The rotating drum of a hand grater is a thin shell that hangs on a hub at its rear end. This part joins the two and closes the drum behind. Datum: the front face of the hub's flange, on the axis, forward positive.

- Hub: flange 22 mm across behind the datum, boss 14 mm across in front; welded.
- Shell: stainless, 34.6 mm inside radius, from -7.85 mm forward; welded. Its rear edge is rolled inward over this part with a 3.6 mm inside radius.
- The fixed bearing, 19 mm across, ends at -3 mm, inside the drum's rear.
- A fixed wall lies at -12.65 mm; the drum floats 0.25 mm either way.
- Load: 205 N across the axis at +28 mm, fixed in direction while the drum turns, and 5 N m of torque.
- Lies in food, washed often.
- 50,000 a year.

A flat disc would flex under a load hung 28 mm in front of it, and would leave no room for the bearing. I draw a cone instead, in 1.2 mm 304 stainless, which welds to the stainless shell and stands washing.

The cone falls back 11.45 mm, from 25 mm across at the hub to 58 mm, and so passes round the bearing. Its rear ring runs 1.2 mm from the fixed wall, still 0.95 mm at the end of the float.

The skirt is 69.1 mm across, a slide fit in the shell, with a 6 mm straight lap for a roller seam weld. The 3.6 mm outside radius at its corner matches the shell's rolled edge. The centre stays flat to 22.5 mm, enough for the hub's flange, and its 14.1 mm hole centres the boss for welding. The hole is pierced after drawing, so it stays round. Tumbling takes off the burrs, and the plate is passivated after welding.

The part in CadQuery (millimetres):

```python
"""End plate. The x axis is the drum's axis, forward positive; the brief's datum, the front face of the hub's flange, lies at x = 16.05."""

from math import atan, tan
import cadquery as cq

BEARING_TO = 12
BUSH_T = 1
END_FLOAT = 0.5
DRUM_R = 35
DRUM_T, PLATE_T, PLATE_BACK, PLATE_LAP = 0.4, 1.2, 4.6, 6
DRUM_FROM, SKIRT_R = PLATE_BACK + 3 * PLATE_T, DRUM_R - DRUM_T - 0.05
CONE_SMALL, CONE_LARGE = 12.5, 29
HUB_D = 14
HUB_FLANGE_T = 2.8
PLATE_HOLE, HUB_FACE = HUB_D + 0.1, BEARING_TO + BUSH_T + END_FLOAT / 2
PLATE_FACE = HUB_FACE + HUB_FLANGE_T


def rounded(*points):
    """A polygon; a third number rounds that corner."""
    corners = [p[:2] for p in points]
    shape = cq.Sketch().polygon(corners + corners[:1])
    for u, v, r in (p for p in points if len(p) == 3):
        shape = shape.vertices(cq.selectors.NearestToPointSelector((u, v, 0))).fillet(r).reset()
    return shape


def turned(*points):
    """The solid that a profile of (x, radius) sweeps about the x axis."""
    return cq.Workplane("XY").placeSketch(rounded(*points)).revolve(360, (0, 0, 0), (1, 0, 0))


def plate_line(inset, end=DRUM_FROM + PLATE_LAP):
    """The end plate's outside, or with an inset its inside, from the hole to the skirt's edge."""
    shift = inset * tan(atan((PLATE_FACE - PLATE_BACK) / (CONE_LARGE - CONE_SMALL)) / 2)
    return [(PLATE_FACE + inset, PLATE_HOLE / 2), (PLATE_FACE + inset, CONE_SMALL + shift, 4 + inset), (PLATE_BACK + inset, CONE_LARGE + shift, 5 - inset),
            (PLATE_BACK + inset, SKIRT_R - inset, 3 * PLATE_T - inset), (end, SKIRT_R - inset)]


plate = turned(*plate_line(0), *plate_line(PLATE_T)[::-1])

result = plate
```
